- Holds the sensing magnet under a servo's steel output shaft, so that a chip below can read the shaft's angle.
- z 0 is the shaft's lower end, positive downward.
- In that end is a hole Ø2.5, 3.5 mm deep.
- Magnet: disc Ø4 × 1.5, magnetised across its diameter, lower face at z 3.1. The sensor board's surface is at z 5.9.
- The shaft steel must not draw off the magnet's field.
- For repairs the shaft lifts out upward with magnet and holder on it, through a bearing with a Ø5.0 bore.
- Turns ±90° with the shaft, with no play between them. It carries no load beyond its own weight and knocks.
- 10,000 a year; grease nearby.

Brass is non-magnetic and turns quickly, so the spindle is C360 from bar. Its head is 3.1 mm long with the magnet sunk flush in the lower 1.5 mm. That leaves 1.6 mm of brass between magnet and steel shaft.

The bearing's bore sets the diameter. At 4.9 mm the head passes the 5.0 mm bore with 0.05 mm a side, and still leaves a wall of about 0.4 mm round a 4.05 mm magnet seat.

A stem of 2.47 mm, 3 mm long, is bonded into the shaft's hole. The 0.03 mm of play is the bond gap, and the extra 0.5 mm of hole depth takes surplus adhesive. A bond is enough since no torque passes, and it leaves no play. The magnet needs no angular mark, because neutral can be calibrated after assembly. The stem's end has a 0.3 mm chamfer to enter the hole.

CAD program (CadQuery, mm):

```python
"""Magnet spindle.

Here z 0 is the head's lower face, at z 3.1 in the brief, and z is positive upward, toward the shaft.
"""

import cadquery as cq

LEAD_IN = 0.3
BOND_PLAY = 0.03
MAGNET_T = 1.5
MAGNET_SEAT_D = 4.05
SPINDLE_HOLE = 2.5
SPINDLE_STEM_L = 3
SPINDLE_HEAD_D = 4.9
SPINDLE_HEAD_L = 3.1

spindle = (
    cq.Workplane("XY")
    .circle(SPINDLE_HEAD_D / 2)
    .extrude(SPINDLE_HEAD_L)
    .faces(">Z")
    .workplane()
    .circle((SPINDLE_HOLE - BOND_PLAY) / 2)
    .extrude(SPINDLE_STEM_L)
    .faces(">Z")
    .edges()
    .chamfer(LEAD_IN)
)
magnet_seat = cq.Workplane("XY").circle(MAGNET_SEAT_D / 2).extrude(MAGNET_T)

result = spindle.cut(magnet_seat)
```
